A gear motor steers a driverless tractor by turning its steering column, and this pinion sits on the motor's shaft. It drives a 72-tooth steel gear of module 2 and 20 degrees, 96 mm away, whose teeth lie 10 to 24 mm above the mounting plate. The shaft is 12 mm in diameter with a 4 mm parallel key, and ends 40 mm above the plate. It gives 9.5 N m at 180 rpm and 15 N m at its peak, in both directions. A cover leaves 33 mm of radius round the shaft and 45 mm of height. Steering corrections never stop during a shift. The shop needs 20 pinions a year.

The centre distance fixes the tooth count: 96 mm at module 2 means 96 teeth in all, so the pinion has 24 and the ratio is 3:1. Its tip diameter of 52 mm fits under the cover.

The teeth are 14 mm wide, like the gear's. At 15 N m they carry 15 / 0.024 = 625 N, and the root sees about 625 / (14 × 2 × 0.34) = 66 MPa, which C45 takes easily. Wear matters more than strength, because each pinion tooth meshes three times for every turn of the column. The teeth are therefore induction-hardened.

A 30 mm hub runs on above the teeth to the end of the shaft, for a total length of 30 mm. It gives the key its length and room for an M5 set screw. The screw presses on the key and doesn't mark the shaft. The blank is turned and bored, then hobbed, and the keyway is broached.

The part in build123d (millimetres):

```python
"""Motor pinion. The z axis is the motor shaft's, pointing away from the motor; the mounting plate's top face lies at z = -170."""

from math import acos, cos, pi, radians, sin, tan
from build123d import *

SIDES = (-1, 1)  # left, right
MODULE = 2
PINION_TEETH = 24
BACKLASH = 0.15
GEAR_Z = -160
GEAR_W = 14
GEAR_HUB_TOP = -130
PINION_BORE = 12
PINION_KEY = (4, 1.8)
UP = (0, 0, 1)
AFT = (1, 0, 0)
RIGHT = (0, 1, 0)
UNDER = (Align.CENTER, Align.CENTER, Align.MAX)
CUT = Mode.SUBTRACT
HERE = Location()


def at(point, up=UP, x=None):
    """A place whose z axis is up. For a screw it is the seat of the head, for a hole its mouth."""
    return Location(Plane(point, x_dir=x or ((0, 1, 0) if abs(Vector(up).X) > 0.9 else Vector(RIGHT).cross(Vector(up)) if abs(Vector(up).Y) < 0.9 else AFT), z_dir=up))


def block(x0, x1, y0, y1, z0, z1, r=0, mode=Mode.ADD):
    box = Solid.make_box(abs(x1 - x0), abs(y1 - y0), abs(z1 - z0), Plane((min(x0, x1), min(y0, y1), min(z0, z1))))
    add(box.fillet(r, box.edges()) if r else box, mode=mode)


def turned(*profile, place=HERE, mode=Mode.ADD):
    """Revolves an outline of (radius, z) about the z axis of place."""
    add(place * Solid.revolve(Face(Wire.make_polygon([(r, 0, z) for r, z in profile])), 360, Axis.Z), mode=mode)


def bore(places, d, depth):
    if places:
        with Locations(*places):
            Cylinder(d / 2, depth, align=UNDER, mode=CUT)


def gear_outline(teeth):
    """Involute teeth, 20 degrees, with a tooth on +x."""
    pitch = MODULE * teeth / 2
    base, root, tip = pitch * cos(radians(20)), pitch - 1.25 * MODULE, pitch + MODULE
    involute = lambda r: tan(acos(min(base / r, 1))) - acos(min(base / r, 1))
    half = lambda r: (pi * MODULE / 2 - BACKLASH) / (2 * pitch) + involute(pitch) - involute(r)
    start, blend, edges = root + 0.35 * MODULE, 0.25 * MODULE / root, []
    for k in range(teeth):
        point = lambda r, a: (r * cos(2 * pi * k / teeth + a), r * sin(2 * pi * k / teeth + a))
        for s in SIDES:
            edges.append(Edge.make_three_point_arc(*[point(r, s * half(r)) for r in (start, (start + tip) / 2, tip)]))
            edges.append(Edge.make_three_point_arc(point(start, s * half(start)), point(root + 0.1 * MODULE, s * (half(start) + 0.35 * blend)), point(root, s * (half(start) + blend))))
        edges.append(Edge.make_line(point(tip, -half(tip)), point(tip, half(tip))))
        edges.append(Edge.make_line(point(root, half(start) + blend), point(root, 2 * pi / teeth - half(start) - blend)))
    return Face(Wire(edges))


PINION_HUB_R = 15
PINION_SCREW = at((PINION_HUB_R, 0, GEAR_HUB_TOP - 8), AFT)


def pinion_blank():
    tip, r = MODULE * (PINION_TEETH / 2 + 1), PINION_BORE / 2
    with BuildPart() as part:
        turned((r, GEAR_Z + 0.5), (r + 0.5, GEAR_Z), (tip, GEAR_Z), (tip, GEAR_Z + GEAR_W), (PINION_HUB_R, GEAR_Z + GEAR_W), (PINION_HUB_R, GEAR_HUB_TOP), (r, GEAR_HUB_TOP))
    return part.part


def cut_teeth(teeth):
    extrude(Plane.XY.offset(GEAR_Z) * (Face(Wire.make_circle(MODULE * (teeth / 2 + 2))) - gear_outline(teeth)), GEAR_W, dir=UP, mode=CUT)


with BuildPart() as part:
    add(pinion_blank())
    cut_teeth(PINION_TEETH)
    block(0, PINION_BORE / 2 + PINION_KEY[1], -PINION_KEY[0] / 2, PINION_KEY[0] / 2, GEAR_Z, GEAR_HUB_TOP, mode=CUT)  # keyway, DIN 6885
    bore([PINION_SCREW], 5, PINION_HUB_R)

result = part.part
```
